A welded bed has two beams, each 100 mm wide, and each needs a true, straight base for a flat rail; that makes 80 bases a year. The rail is 69 x 21 x 1,380 mm. Its running face lies 34 mm above the beam, and its inner edge overhangs the beam's inner edge by 24 mm, because a hold-down roller runs under the first 18 mm of it. Eleven M8 screws, 120 mm apart and 12 mm in from the rail's outer edge, reach 13 mm below the rail, and the beam has an 11 mm hole under each. A rack beside the rail's outer edge leaves 16 mm of height above the beam. Rollers press down with 9 kN, centred 35.5 mm from the rail's inner edge, and pry upward with 3.6 kN, centred 9 mm from it. Welding will distort the bed.

The base must be true after the beam has moved in welding, so it starts as a 50 x 15 mm S235 flat bar, is welded on, and is then milled to 13 mm. That puts the running face at 13 + 21 = 34 mm.

The cut stops 45 mm from the beam's inner edge. It leaves a shoulder 5 mm wide and 2 mm high, which lines up the rail's outer edge without measuring. The shoulder's top, at 15 mm, stays under the rack. The bar begins flush with the beam, so the roller's 18 mm of underside stays free.

The rail pries about its outer edge: 3.6 kN x 60 / 12 = 18 kN. About three screws share that, 6 kN each, so the M8 threads run through the full 13 mm.

The part in FreeCAD (millimetres):

```python
"""Rail seat."""

import FreeCAD as App
import Part
from FreeCAD import Vector

BEAM_W = 100
BEAM_X = 250
BEAM_IN = BEAM_X - BEAM_W / 2
RAIL_SEAT_W, RAIL_SEAT_BAR, RAIL_SEAT_H = 50, 15, 13  # milled after welding, with a shoulder that lines up the rail
RAIL_L = 1380
RAIL_W = 69
RAIL_IN = 176
RAIL_OUT = RAIL_IN + RAIL_W
RAIL_SCREW_X, RAIL_SCREW_YS = 233, [120 * (k - 5) for k in range(11)]

RAIL_SEAT_SCREWS = [(RAIL_SCREW_X - BEAM_IN, y) for y in RAIL_SCREW_YS]

seat = Part.makeBox(RAIL_SEAT_W, RAIL_L, RAIL_SEAT_BAR, Vector(0, -RAIL_L / 2, 0))
seat = seat.cut(Part.makeBox(RAIL_OUT - BEAM_IN, RAIL_L, RAIL_SEAT_BAR, Vector(0, -RAIL_L / 2, RAIL_SEAT_H)))
seat = seat.cut([Part.makeCylinder(8 / 2, RAIL_SEAT_H, Vector(x, y, 0)) for x, y in RAIL_SEAT_SCREWS])

result = seat.removeSplitter()
Part.show(result)
```
